Design the freely turning handle for the crank of a pipe cutting carriage, held in a gloved hand for minutes at a time at about 100 turns a minute. It runs on a fixed steel pin of 7.8 mm. From the crank's face, the underside of the pin's head lies at 50.6 mm; the head is 10 mm across and 4 mm high, and must not touch the hand. The crank's boss is 13 mm across. The hand pushes with about 17 N. Sparks and hot scale fall on it. Two go on each machine, and 1,000 machines are built a year.

Sparks rule out wood and most plastics, so I turn the grip from aluminium bar, which is light and does not rust. An 8 mm bore runs on the pin with 0.2 mm of play.

The grip is 56 mm long, and a recess 10.5 mm wide and 6 mm deep hides the pin's head. That leaves 50 mm of bore on a 50.6 mm shank, so the grip floats 0.6 mm endwise and never binds.

The outside is a barrel, about 17 mm at its fullest, which fills the fingers. It narrows to 13 mm at the free end and to an 11 mm neck near the crank, where the wall is still 1.5 mm. From the neck it flares to a 13 mm collar that matches the boss and keeps the glove away from the joint. All of it is one lathe profile.

CAD program (build123d, mm):

```python
"""Grip."""

import math
from build123d import *

GRIP_L, GRIP_D, GRIP_NECK, GRIP_NECK_L, GRIP_END = 56, 17, 11, 9, 13
GRIP_COLLAR, GRIP_FLARE_R = 13, 16  # the neck flares to a collar at the crank
GRIP_BORE = 8
GRIP_RECESS = (10.5, 6)


def point(d):
    """Length of a 118 degree drill's point."""
    return d / 2 / math.tan(math.radians(59))


class Drilled(BasePartObject):
    """A hole from z = 0 down, with its drill's point or a flat floor, and a lead-in at its mouth."""

    def __init__(self, d, depth, flat=False, lead=0.0):
        mouth = [(d + 2 * lead, 0), (d, -lead)] if lead else [(d, 0)]
        outline = [(0, 0), *mouth, (d, -depth), (0, -depth - (0 if flat else point(d)))]
        face = Face(Wire.make_polygon([(a / 2, 0, z) for a, z in outline]))
        super().__init__(Solid.revolve(face, 360, Axis.Z), mode=Mode.SUBTRACT)


GRIP_COLLAR_L = GRIP_NECK_L - math.sqrt(GRIP_FLARE_R**2 - (GRIP_FLARE_R - (GRIP_COLLAR - GRIP_NECK) / 2) ** 2)

with BuildPart() as grip:
    with BuildSketch(Plane.XZ):
        with BuildLine():
            RadiusArc((GRIP_NECK / 2, GRIP_NECK_L), (GRIP_COLLAR / 2, GRIP_COLLAR_L), -GRIP_FLARE_R)
            Polyline((GRIP_COLLAR / 2, GRIP_COLLAR_L), (GRIP_COLLAR / 2, 0), (GRIP_BORE / 2, 0), (GRIP_BORE / 2, GRIP_L), (GRIP_END / 2, GRIP_L))
            ThreePointArc((GRIP_END / 2, GRIP_L), (GRIP_D / 2, 0.6 * GRIP_L), (GRIP_NECK / 2, GRIP_NECK_L))
        make_face()
    revolve(axis=Axis.Z)
    with Locations((0, 0, GRIP_L)):
        Drilled(*GRIP_RECESS, flat=True)

result = grip.part
```
